One upright part ends the hand-pushed travel of two crossed slides under a plate carrier. Heights run from its foot. It stands in a polyurethane sleeve, 8 mm bore, 16 mm outside and 8 mm long, which sits in the table from 0 to 8. A 13.5 mm opening below admits an M4 screw with a washer 12 mm across. The lower slide has a window from 12 to 19, whose ends are 6.4 mm either side of the axis and must stop after 2.4 mm. The upper slide's underside is at 26. Below it, noses 1.2 mm wide and 3 mm thick halt 1.2 mm from the axis, but must pass when shifted 2.25 mm sideways. A hard push gives an estimated 115 N. Indoors, 500 yearly.

Two slides need two diameters. The body is 8 mm, which stops the window after 2.4 mm. The tip is 2.4 mm, which halts a nose 1.2 mm from the axis. A nose shifted by 2.25 mm then passes with 2.25 - 1.2 - 0.6 = 0.45 mm to spare.

The tip is the weak place. With 115 N at its very top, 2.5 mm above the narrow root, the stress is 115 x 2.5 / 1.36 mm³ = 212 MPa. A small cone at the root eases the step. Stainless 420 carries this, and the tip is induction hardened against the noses' knocks.

A 10 mm collar rests on the sleeve. The spigot below is 7.7 mm long, so the screw and washer squeeze the 8 mm sleeve by 0.3 mm before they meet metal. The post can then rock and soften the blow.

All of it is round, so it is turned from bar, with an M4 thread in the foot. Overall it is 25.5 mm long, 0.5 mm under the slider.

The part in FreeCAD (millimetres):

```python
"""Stop post."""

import FreeCAD as App
import Part
from FreeCAD import Vector

STOP_D, STOP_TIP, STOP_COLLAR, STOP_L, STOP_THREAD = 8, (2.4, 3), (10, 1.5), 25.5, 10.4  # body; tip and collar, across and long
SLEEVE_L = 8
SLEEVE_SQUEEZE = 0.3
THREAD_PITCH = {2.5: 0.45, 3: 0.5, 4: 0.7, 5: 0.8}


def turned(*points):
    """A solid of revolution about z, through points (radius, z)."""
    profile = Part.makePolygon([Vector(r, 0, z) for r, z in points + points[:1]])
    return Part.Face(profile).revolve(Vector(0, 0, 0), Vector(0, 0, 1), 360)


def threads(solid, d, depth):
    """Tapped holes; a blind one is drilled two pitches deeper."""
    p = THREAD_PITCH[d]
    thread = Part.makeCylinder(d / 2, depth)
    core = Part.makeCylinder((d - p) / 2, depth + 2 * p)
    return solid.cut(thread).cut(core)


STOP_CHAMFER, STOP_SPIGOT, STOP_SHOULDER = 0.3, SLEEVE_L - SLEEVE_SQUEEZE, STOP_L - STOP_TIP[1]
STOP_FOOT = ((STOP_D / 2 - STOP_CHAMFER, 0), (STOP_D / 2, STOP_CHAMFER), (STOP_D / 2, STOP_SPIGOT), (STOP_COLLAR[0] / 2, STOP_SPIGOT))
STOP_HEAD = ((STOP_COLLAR[0] / 2, STOP_SPIGOT + STOP_COLLAR[1]), (STOP_D / 2, STOP_SPIGOT + STOP_COLLAR[1]), (STOP_D / 2, STOP_SHOULDER),
             (STOP_TIP[0] / 2 + 0.5, STOP_SHOULDER), (STOP_TIP[0] / 2, STOP_SHOULDER + 0.5), (STOP_TIP[0] / 2, STOP_L - STOP_CHAMFER), (STOP_TIP[0] / 2 - STOP_CHAMFER, STOP_L))

post = turned((0, 0), *STOP_FOOT, *STOP_HEAD, (0, STOP_L))
post = threads(post, 4, STOP_THREAD)

result = post
Part.show(result)
```
